This is the lower half of a toy rover's drive unit, 128 x 48 mm on the brick grid, with its floor 13.2 mm below the split. From the middle of the split (x forward, y left, z up) it shares with the upper half the seats of 9.6 mm output bushes at x = ±48 in both side walls, takes a 4.9 mm snap pin at x = 0, z = -6.8 in each side, with lips that catch 6.85 mm behind the face, and carries a receiver board at z = -7.6 with 2.4 mm holes at (-59.4, 3.5) and (-40.2, -12.9), whose switch at (-52.3, 12.8) ends at z = -15.1 and whose lamp is at (-44.5, 12.9). A cell of 31.5 x 8 x 20 mm stands between x = ±20 and y = ±6.9, hands push the gear frames at y = ±16.5 inward with up to 110 N near the outputs, and 50,000 are needed a year for dry rooms. The upper half has its ceiling at z = 14, ribs at x = ±51.2 that back the same gear frames from z = 4.6 up, and six screw bosses: four at (±60.5, ±12.8), and two with spigots 4.4 mm wide and 2 mm long at (-15.6, 11) and (15.6, -11).

The case must locate everything from one floor, so I mould it in ABS with 1.6 mm walls. Slides form the two pin sockets. They are blind, so a pin can't reach the gears, and the space behind each catch opens through the floor, where the cavity can form it.

A cross rib 3 mm high at x = ±47.2 ends 0.1 mm short of each gear frame. It ends at z = -8.6, and the upper half's ribs start at z = 4.6, so the push at z = 0 falls between them. Only together do they take it across to the other frame instead of letting it bend the first.

The cell gets a bay of 33 x 9.6 mm at its mouth. Draft narrows it toward the floor, and still leaves 1 mm or more across the cell's thickness for swelling. Drafted bosses carry the board, and windows in the floor give access to switch and lamp. The lever stands 1.9 mm out, so four feet of 2.3 mm keep it off the table.

Six tapping screws of 2.2 x 16 mm go in from below, with their heads sunk in wells. Two of their bosses are recessed at the split to register the upper half.

The model, in CadQuery:

```python
"""Lower case."""

import math
import cadquery as cq

PITCH, PLATE, BRICK = 8, 3.2, 9.6
GAP = 0.1  # outer faces stand inside the grid
ROOF = 1.2
DRAFT = 0.6
LEAN = math.tan(math.radians(DRAFT))
BEAM_T = PITCH - 2 * GAP
HOLE_D, COUNTERBORE_D, COUNTERBORE_H = 4.9, 6.2, 0.8
LAND = 2.95  # half the parallel length of a hole
OUTPUT_X = 6 * PITCH
RISE = 1.2
CASE_STUDS = 16, 6
CASE_DOWN = 1.5 * BRICK - RISE
CASE_WALL, CASE_CORNER = 1.6, 0.6
CASE_Y = CASE_STUDS[1] * PITCH / 2 - GAP
SOCKET_WALL, CATCH_R, CATCH_W, CORING = 0.95, 2.75, 1.15, 2  # each pin hole is a blind socket, with a window behind its land for the pin's lips
CATCH_Y = CASE_Y - BEAM_T / 2 - LAND
FLOOR_RIB = (47.2, 1, 3)
CASE_FOOT, CASE_FOOT_AT = (8, 1.2, 2.3), (58, 17.7)  # four feet keep switch and lamp off the table while bricks are pressed on
SCREW_PILOT = 1.7
SCREW_CLEAR = 2.4
SCREW_HEAD_D = 4.2
BOARD_SCREW_L = 5
SCREW_SEAT = 10.8
SPIGOT_H = 2
BOSS_R = 2.2
WELL_R = 3.4
CORNER_SCREW, MIDDLE_SCREW = (60.5, 12.8), (-15.6, 11)
CORNER_SCREWS = [(i * CORNER_SCREW[0], j * CORNER_SCREW[1]) for i in (1, -1) for j in (1, -1)]
MIDDLE_SCREWS = [(i * MIDDLE_SCREW[0], i * MIDDLE_SCREW[1]) for i in (1, -1)]
CELL_BAY, CELL_BAY_TOP = (33, 9.6), 13.7  # the cell stands on its edge between the motors, with room to swell
TRANSFER_L = 2.9
SHEET, END_PLAY, CHAMFER = 1.2, 0.1, 0.3  # the gearbox's walls, and the lead-in of its holes and pegs
COVER_Z = 20.8  # inner face of the gear cover; FRAME_Z is that of the gear frame
FRAME_Z = COVER_Z - TRANSFER_L - 2 * END_PLAY - SHEET
FRAME_X = 62
BUSH_R = 4.8
BOARD_T = 1.2
BOARD_X = -50.7
BOARD_Z = -7.6
BOARD_SCREWS, BOARD_RESTS = [(-8.7, 3.5), (10.5, -12.9)], [(10.6, 14.2), (-2, -13.6), (-9, -7)]
SWITCH_AT = (-1.6, 12.8)
LAMP_AT = (6.2, 12.9)
LAMP_WINDOW = 3.4
WIRE_PITCH = 1.1
WIRE_Z = 13.05
CELL_LANE, MOTOR_LANES = 1.3, {-1: -0.9, 1: -3.1}  # y of the first lead of each pair
SLIDE_SWITCH_L = 8.6  # body length along the travel
SLIDE_SWITCH_W = 4.4  # body width
SLIDE_SWITCH_H = 4.5  # body height, along the lever
SLIDE_SWITCH_LEVER_X = 2  # lever size along the travel
SLIDE_SWITCH_LEVER_Y = 1.5  # lever size across
SLIDE_SWITCH_TRAVEL = 2  # travel from one position to the next


def span(studs):
    return studs * PITCH - 2 * GAP


def placed(solid, points):
    """Copies of a solid at these points."""
    return cq.Workplane().newObject([solid.val().translate(cq.Vector(*point)) for point in points])


def rounded(length, width, r):
    return cq.Sketch().rect(length, width).vertices().fillet(r)


def turned(*profile):
    """A solid of revolution about z, from (radius, z) corners."""
    return cq.Workplane("XZ").polyline(profile).close().revolve(360, (0, 0, 0), (0, 1, 0))


def pilot(d, mouth, floor):
    """A hole along z with a lead-in at its mouth."""
    return turned((0, mouth), (d / 2 + CHAMFER, mouth), (d / 2, mouth + math.copysign(CHAMFER, floor - mouth)), (d / 2, floor), (0, floor))


def boss(r, floor, top):
    """A drafted post that has this radius at its top."""
    return turned((0, floor), (r + LEAN * abs(top - floor), floor), (r, top), (0, top))


OUTPUTS_AT = [(-OUTPUT_X, 0), (OUTPUT_X, 0)]


def rib(x, width, y0, y1, floor, top):
    """A drafted rib that has this size at its top."""
    grow = 2 * LEAN * (top - floor)
    return (
        cq.Workplane("XY", origin=(x, (y0 + y1) / 2, floor))
        .rect(width + grow, y1 - y0 + grow)
        .extrude(top - floor, taper=DRAFT)
    )


def arch(x, r, y0, y1, floor, z):
    """A drafted block from y0 to y1, with a round top about a line at this x and z."""
    foot = r + LEAN * (z - floor)
    return (
        cq.Workplane("XZ")
        .moveTo(x - foot, floor)
        .lineTo(x - r, z)
        .threePointArc((x, z + r), (x + r, z))
        .lineTo(x + foot, floor)
        .close()
        .extrude(-CASE_Y)
        .intersect(rib(0, 2 * FRAME_X, y0, y1, floor - 1, z + r + GAP))
    )


def case_envelope(depth):
    """The outside of a case half, from the split down."""
    return (
        cq.Workplane("YX")
        .placeSketch(rounded(span(CASE_STUDS[1]), span(CASE_STUDS[0]), CASE_CORNER))
        .extrude(depth, taper=DRAFT)
    )


LOWER_HOLES = {0: [0], 180: [0]}


def side_socket(x, z):
    """A pin hole in the left wall, as far as its catch."""
    r, rim, step = HOLE_D / 2, COUNTERBORE_D / 2, CASE_Y - COUNTERBORE_H
    return (
        turned((0, CATCH_Y - GAP), (r, CATCH_Y - GAP), (r, CATCH_Y + 2 * LAND), (r + 0.15, step), (rim, step), (rim + 0.05, CASE_Y), (0, CASE_Y))
        .rotate((0, 0, 0), (1, 0, 0), -90)
        .translate((x, 0, z))
    )


def catch_window(x, depth, socket):
    """It opens outward through the floor, so the socket stays closed to the inside; a slot cores the wall under it."""
    return arch(x, CATCH_R, CATCH_Y - CATCH_W, CATCH_Y - GAP / 2, -depth, -socket).union(
        rib(x, CORING, CATCH_Y - CATCH_W / 2, CASE_Y - CASE_WALL, -depth, -socket - HOLE_D / 2 - ROOF)
    )


def case_tub(depth, socket, rows, rib_x, rib_w, rib_h):
    """What both case halves share, drawn below the split: walls, blind sockets, seats for the gearboxes' bushes, and two cross ribs between their frames."""
    floor, catch, reach = CASE_WALL - depth, CATCH_Y + 0.65, FRAME_Z - GAP - LEAN * rib_h
    cross_rib = rib(rib_x, rib_w, -reach, reach, floor, floor + rib_h).faces(">Z").edges("|X").chamfer(2 * CHAMFER)
    cavity = (
        cq.Workplane("YX")
        .rect(span(CASE_STUDS[1]) - 2 * CASE_WALL, span(CASE_STUDS[0]) - 2 * CASE_WALL)
        .extrude(-floor, taper=DRAFT)
    )
    tub = case_envelope(depth).cut(cavity)
    for turn, holes in rows.items():
        tub = tub.union(cross_rib.rotate((0, 0, 0), (0, 0, 1), turn))
        for x in holes:
            sleeve = arch(x, HOLE_D / 2 + SOCKET_WALL, CATCH_Y, CASE_Y - CASE_WALL + 0.3, floor, -socket)
            end = arch(x, CATCH_R + SOCKET_WALL, CATCH_Y - CATCH_W - SOCKET_WALL, catch, floor, -socket)
            for solid in (sleeve, end):
                tub = tub.union(solid.rotate((0, 0, 0), (0, 0, 1), turn))
        for x in holes:
            for solid in (side_socket(x, -socket), catch_window(x, depth, socket)):
                tub = tub.cut(solid.rotate((0, 0, 0), (0, 0, 1), turn))
    bushes = cq.Workplane("XZ").pushPoints(OUTPUTS_AT).circle(BUSH_R + GAP / 2).extrude(CASE_Y + 1, both=True)
    return tub.cut(bushes)


def on_board(spot):
    return BOARD_X + spot[0], spot[1]


def floor_openings():
    """Screw wells, and windows for the switch and its lamp."""
    wells = placed(boss(SCREW_HEAD_D / 2 + 0.2, -CASE_DOWN, -SCREW_SEAT), CORNER_SCREWS + MIDDLE_SCREWS)
    switch_window = (
        cq.Workplane("XY", origin=(*on_board(SWITCH_AT), -CASE_DOWN))
        .placeSketch(rounded(SLIDE_SWITCH_LEVER_X + SLIDE_SWITCH_TRAVEL + 1.4, SLIDE_SWITCH_LEVER_Y + 1.4, 0.5))
        .extrude(CASE_WALL, taper=3)
    )
    lamp_window = (
        cq.Workplane("XY", origin=(*on_board(LAMP_AT), -CASE_DOWN))
        .circle(LAMP_WINDOW / 2)
        .extrude(CASE_WALL, taper=3)
    )
    return switch_window.union(lamp_window).union(wells)


def cell_bay(floor):
    """Four walls round the cell. Slots in their top hold the cell's leads and those of the front motor."""
    length, width = CELL_BAY
    cavity = (
        cq.Workplane("YX", origin=(0, 0, CELL_BAY_TOP))
        .rect(width, length)
        .extrude(CELL_BAY_TOP - floor, taper=DRAFT)
    )
    bay = rib(0, length + 2 * SHEET, -width / 2 - SHEET, width / 2 + SHEET, floor, CELL_BAY_TOP).cut(cavity)
    bay = bay.newObject(bay.faces(">Z").val().innerWires()[0].Edges()).chamfer(CHAMFER)
    slot = cq.Workplane("XY").box(3 * SHEET, 2 * WIRE_PITCH, PLATE, centered=(True, True, False))
    lanes = (-length / 2, CELL_LANE), (-length / 2, MOTOR_LANES[1]), (length / 2, MOTOR_LANES[1])
    return bay.cut(placed(slot, [(x, lane - WIRE_PITCH / 2, WIRE_Z - WIRE_PITCH / 2) for x, lane in lanes]))


def make_lower_case():
    floor, switch = CASE_WALL - CASE_DOWN, BOARD_Z - SLIDE_SWITCH_H - GAP
    piece = case_tub(CASE_DOWN, PITCH - RISE, LOWER_HOLES, *FLOOR_RIB).union(cell_bay(floor))

    # Ribs from the corner bosses to the end walls.
    for x, y in CORNER_SCREWS:
        piece = piece.union(rib(x + math.copysign(SHEET, x), 2 * SHEET, y - BOSS_R + 0.6, y + BOSS_R - 0.6, floor, 0))

    feet = (
        cq.Workplane("YX", origin=(0, 0, -CASE_DOWN))
        .rarray(2 * CASE_FOOT_AT[1], 2 * CASE_FOOT_AT[0], 2, 2)
        .slot2D(*CASE_FOOT[:2], 90)
        .extrude(CASE_FOOT[2], taper=DRAFT)
    )
    piece = (
        piece.union(feet)
        .union(placed(boss(BOSS_R, floor, 0), CORNER_SCREWS))
        .union(placed(boss(WELL_R - 0.2, floor, ROOF - SCREW_SEAT), CORNER_SCREWS))
        .union(placed(boss(WELL_R, floor, 0), MIDDLE_SCREWS))
        .cut(placed(pilot(2 * BOSS_R + 0.2, 0, -SPIGOT_H - GAP), MIDDLE_SCREWS))  # registers the upper half
        .cut(placed(boss(SCREW_CLEAR / 2, 0, -SCREW_SEAT), CORNER_SCREWS + MIDDLE_SCREWS))
    )

    x, y = on_board(BOARD_SCREWS[0])
    board_screws = [on_board(spot) for spot in BOARD_SCREWS]
    board_rests = [on_board(spot) for spot in BOARD_RESTS]
    switch_seat = (
        cq.Workplane("XY", origin=(*on_board(SWITCH_AT), switch))
        .box(SLIDE_SWITCH_L + 0.2, SLIDE_SWITCH_W + 0.2, floor - switch, centered=(True, True, False))
    )
    return (
        piece.union(rib(x - BOSS_R, BOSS_R, y - SHEET, y + SHEET, floor, BOARD_Z))
        .union(placed(boss(BOSS_R, floor, BOARD_Z), board_screws))
        .cut(placed(pilot(SCREW_PILOT, BOARD_Z, BOARD_Z + BOARD_T - BOARD_SCREW_L - 0.6), board_screws))
        .union(placed(boss(1, floor, BOARD_Z), board_rests))
        .cut(switch_seat)
        .cut(floor_openings())
    )


result = make_lower_case()
```
